Design the deck of a tracked tunnel robot. It roofs the tracks and hull and carries a cabinet. Datum: the middle of the four rubber pads, x across, y rearward, in mm.

- Tracks to cover: x ±374, y −477 to 491. The robot may be 900 × 1,200.
- Hull rim below: M6 fixings at x ±223, y −448 to 428 in steps of 219. Between the two rows a foam gasket, 15 wide, runs round the rim; its outer edge is at x ±209, y −459 and 439. Rubber pads support the deck at (±350, ±260).
- Cabinet, M6 from below: x 0 and ±135 at y −388 and 368; x ±170 at y −210, −10 and 190.
- Equipment mounts, M6: x −120 and 136, at y −276, 40 and 304.
- Cable entry, 50 diameter, at (116, −322); M16 glands at (±16, −125).
- Skirts hang on M6 points 24 below the top: on the sides at y ±450, in front at x ±330.

It takes 500 N anywhere, in water and rock dust. We need 30 a year.

The deck must cover the tracks, stay stiff between few supports and keep water out. I make it a shallow tray, 1,060 × 800 mm, laser-cut from 2 mm DC01, folded on all four sides, welded at the corners and powder-coated. It overlaps the tracks by 26 mm at each side and by at least 39 mm at the ends.

The rim is 40 mm deep, so it takes the skirts' points at 24 mm and stiffens the edge. With 500 N midway between two pads 520 mm apart, the rim and 40 mm of the top see 65,000 / 846 = 77 MPa. The flat sheet inside that edge, and the corners, which reach 270 mm beyond the pads, are to be tested.

Holes of 6 mm take flush pressed-in studs, so no screw heads stand on top. The mounts' holes are 8.7 mm for clinch nuts, and the cabinet's are 6.6 mm for screws from below. Open cut edges are broken by 0.3 mm, because people handle them.

The model, in build123d:

```python
"""Deck. z = 0 is its upper face. The weld metal that closes the corners is left out."""

import math
from collections import namedtuple
from build123d import *

X, Y, Z = Vector(1, 0, 0), Vector(0, 1, 0), Vector(0, 0, 1)
SIDES = (-1, 1)
CUT = Mode.SUBTRACT
CLEAR = {3: 3.4, 4: 4.5, 5: 5.5, 6: 6.6, 8: 9, 10: 11, 16: 17}      # ISO 273 clearance holes
CLINCH = {4: (5.4, 7.9, 2), 6: (8.7, 11, 4)}                        # clinch nuts: hole, body, height
EDGE_BREAK = 0.3                                                    # the open cut edges of panels that are too large to tumble are brushed
DECK_L, DECK_W, DECK_Z, DECK_T, DECK_RIM = 1060, 800, 360, 2, 40
SKIRT_STUDS, NOSE_STUDS, APRON_STUD_Z = (-450, 450), (-330, 330), 336
DECK_PORT = (116, -322)
ENTRY_D = 50
TUB_FRONT = -460
TUB_REAR = 440
DECK_STUD_X, DECK_STUD_END, DECK_STUD_ROW = 223, 12, 5      # their nuts lie under the rim, outside the gasket
DECK_STUDS = [(s * DECK_STUD_X, TUB_FRONT + DECK_STUD_END + k * (TUB_REAR - TUB_FRONT - 2 * DECK_STUD_END) / (DECK_STUD_ROW - 1)) for s in SIDES for k in range(DECK_STUD_ROW)]
LOCK_HOLE = 16.3
SPROCKET_Y = -385
REDUCER_FLANGE_Y = 88
MOTOR_L = 140
BRAKE_L = 42
RELEASE_AT = MOTOR_L + BRAKE_L - 10
RELEASE_Y = SPROCKET_Y + REDUCER_FLANGE_Y + RELEASE_AT
DECK_GLANDS = [(s * 16, RELEASE_Y) for s in SIDES]
Cabinet = namedtuple("Cabinet", "length z opening window_y window_w bolt_y ledge")      # the floor's bolts and its ledge inside them
STACK_Y = -10
LOWER = Cabinet(800, DECK_Z, 370, 192, 252, 378, 34)
CAB_BOLT_X = 135
SIDE_BOLT_X = 170
SIDE_BOLT_STEP = 200
ISOLATORS = [(x, y) for x in (-120, 136) for y in (-276, 40, 304)]


def outline(corners):
    """A face through corners (x, y) or (x, y, radius)."""
    points, ends = [Vector(*c[:2]) for c in corners], []
    for k, (p, c) in enumerate(zip(points, corners)):
        if len(c) < 3:
            ends.append((p, None, p))
            continue
        a, b = (points[k - 1] - p).normalized(), (points[(k + 1) % len(points)] - p).normalized()
        half = math.acos(a.dot(b)) / 2
        ends.append((p + a * (c[2] / math.tan(half)), p + (a + b).normalized() * (c[2] / math.sin(half) - c[2]), p + b * (c[2] / math.tan(half))))
    edges = []
    for (start, middle, end), following in zip(ends, ends[1:] + ends[:1]):
        if middle is not None:
            edges.append(Edge.make_three_point_arc(start, middle, end))
        if (following[0] - end).length > 1e-6:
            edges.append(Edge.make_line(end, following[0]))
    return Face(Wire(edges))


def bent(line, t):
    """Section of a sheet of thickness t that lies to the left of the line, with inside radii of t."""
    points = [Vector(*p) for p in line]
    ways = [(b - a).normalized() for a, b in zip(points, points[1:])]
    near, far = [], []
    for k, p in enumerate(points):
        a, b = ways[max(k - 1, 0)], ways[min(k, len(ways) - 1)]
        q = p + Z.cross(a + b) * (t / (1 + a.dot(b)))
        turn = a.cross(b).Z
        radii = [(), ()] if abs(turn) < 1e-9 else [(2 * t,), (t,)] if turn > 0 else [(t,), (2 * t,)]
        near.append((p.X, p.Y, *radii[0]))
        far.append((q.X, q.Y, *radii[1]))
    return outline(near + far[::-1])


def prism(face, plane, start, end, mode=Mode.ADD):
    extrude(plane.offset(start) * face, amount=end - start, dir=plane.z_dir, mode=mode)


def pegs(d, starts, length, way=Z, mode=Mode.ADD):
    with Locations([Plane(Vector(*p), z_dir=way) for p in starts]):
        Cylinder(d / 2, length, align=(Align.CENTER, Align.CENTER, Align.MIN), mode=mode)


def holes(d, middles, way=Z, length=24):
    """Holes through the wall that lies at each point."""
    pegs(d, [Vector(*p) - way * (length / 2) for p in middles], length, way, CUT)


def cut_edges(panel, t):
    """Both edges of a panel's outline and slots."""
    cuts = [f for f in panel.faces() if 2 * f.area < t * sum(e.length for e in f.edges())]
    return ShapeList(e for f in cuts for e in f.edges() if not e.is_closed and not math.isclose(e.length, t, abs_tol=1e-4))


def break_edges(sharp, size):
    """A size of 0 leaves the panel as the laser cuts it."""
    if size:
        chamfer(sharp, size)


def cabinet_bolts(cab, shift=0):
    """The screws come from below, into clinch nuts in the floor."""
    spots = [(x, s * cab.bolt_y) for s in SIDES for x in (-CAB_BOLT_X, CAB_BOLT_X)]
    if cab is LOWER:
        spots += [(0, s * cab.bolt_y) for s in SIDES] + [(s * SIDE_BOLT_X, k * SIDE_BOLT_STEP) for s in SIDES for k in (-1, 0, 1)]
    return [(x, y + shift) for x, y in spots]


edge = EDGE_BREAK

with BuildPart() as part:
    for plane, half, other in ((Plane.XZ, DECK_W / 2, DECK_L / 2), (Plane.YZ, DECK_L / 2, DECK_W / 2)):
        prism(bent([(half, -DECK_RIM), (half, 0), (-half, 0), (-half, -DECK_RIM)], DECK_T), plane, 2 * DECK_T - other, other - 2 * DECK_T)
    holes(6, DECK_STUDS)
    holes(6, [(s * DECK_W / 2, y, APRON_STUD_Z - DECK_Z) for s in SIDES for y in SKIRT_STUDS], X)
    holes(6, [(x, -DECK_L / 2, APRON_STUD_Z - DECK_Z) for x in NOSE_STUDS], Y)
    holes(CLINCH[6][0], ISOLATORS)
    holes(CLEAR[6], cabinet_bolts(LOWER, STACK_Y))
    holes(ENTRY_D, [DECK_PORT])
    holes(LOCK_HOLE, DECK_GLANDS)
    break_edges(cut_edges(part, DECK_T), edge)

result = part.part
```
